Racks and totes weighing up to 400 kg stand on this top plate of a warehouse robot, 1,000 a year. It is screwed from above to a slewing ring with eight M8 threads on a 258 mm circle, and a rubber mat is glued flat over it. The mat has a 20 mm hole over each ring screw and each thread for a lifting eye, closed by a rubber plug that pulls out. A camera with a 44 mm light ring looks up through its middle from 1 mm below. An inductive sensor, 70 mm from the middle and 8 mm under the plate, needs a steel mark to find. Seen from above, the plate must stay within the 545 × 780 mm body and turn inside an 850 mm circle; the workshop also hoists the whole 93 kg robot by it.

A wide, flat plate steadies the racks: 504 × 724 mm, with bowed ends and 50 mm corners, turns inside about 803 mm.

The long ends reach 233 mm past the screw circle. With half the load at each tip, and only the ring's 258 mm of width working, 1,962 N × 233 mm bends a 12 mm plate to 74 MPa. 6061-T6 stands well over twice that, and is light enough to lift off for repairs.

A flat outline with holes is laser-cut. The ring screws are countersunk, so that the mat and its plugs lie flat. A 90 mm hole leaves the camera and its lights a wide view.

Aluminium doesn't serve as the sensor's mark, so an M6 thread at 70 mm takes a steel screw from below. Four M8 threads, 340 × 220 mm apart, take lifting eyes. The lower edges are chamfered 0.5 mm for the hands.

The part in CadQuery (millimetres):

```python
"""Platform."""

import math
import cadquery as cq

platform_w = 504
platform_l = 724
platform_t = 12
platform_end_r = 900
platform_corner_r = 50
edge_break = 0.5
sight_d = 90
eyebolt_at = (170, 110)
index_at = (0, 70)
ring_outer_pcd = 258
threads = {3: (0.5, 2.5, 3.4), 4: (0.7, 3.3, 4.5), 5: (0.8, 4.2, 5.5), 6: (1, 5, 6.6), 8: (1.25, 6.8, 9), 10: (1.5, 8.5, 11), 12: (1, 11, 12.5)}
countersinks = {5: 11.2, 8: 18}  # for ISO 10642


def plan(w, l, end, corner):
    """Straight sides, bowed ends and round corners."""
    cx = w / 2 - corner
    rise = math.sqrt((end - corner) ** 2 - cx**2)
    cy, tx, ty = l / 2 - end + rise, cx * end / (end - corner), l / 2 - end + rise * end / (end - corner)
    return (
        cq.Workplane("XY")
        .moveTo(w / 2, -cy)
        .lineTo(w / 2, cy)
        .radiusArc((tx, ty), -corner)
        .radiusArc((-tx, ty), -end)
        .radiusArc((-w / 2, cy), -corner)
        .lineTo(-w / 2, -cy)
        .radiusArc((-tx, -ty), -corner)
        .radiusArc((tx, -ty), -end)
        .radiusArc((w / 2, -cy), -corner)
        .close()
    )


result = (
    plan(platform_w, platform_l, platform_end_r, platform_corner_r)
    .moveTo(0, 0)
    .circle(sight_d / 2)
    .extrude(platform_t)
    .faces("<Z")
    .edges()
    .chamfer(edge_break)
    .faces(">Z")
    .workplane(origin=(0, 0, platform_t))
    .polarArray(ring_outer_pcd / 2, 22.5, 360, 8)
    .cskHole(threads[8][2], countersinks[8], 90)
    .pushPoints([index_at])
    .hole(6)
    .rarray(2 * eyebolt_at[0], 2 * eyebolt_at[1], 2, 2)
    .hole(8)  # for DIN 580 M8 eyebolts, to hoist the robot
)
```
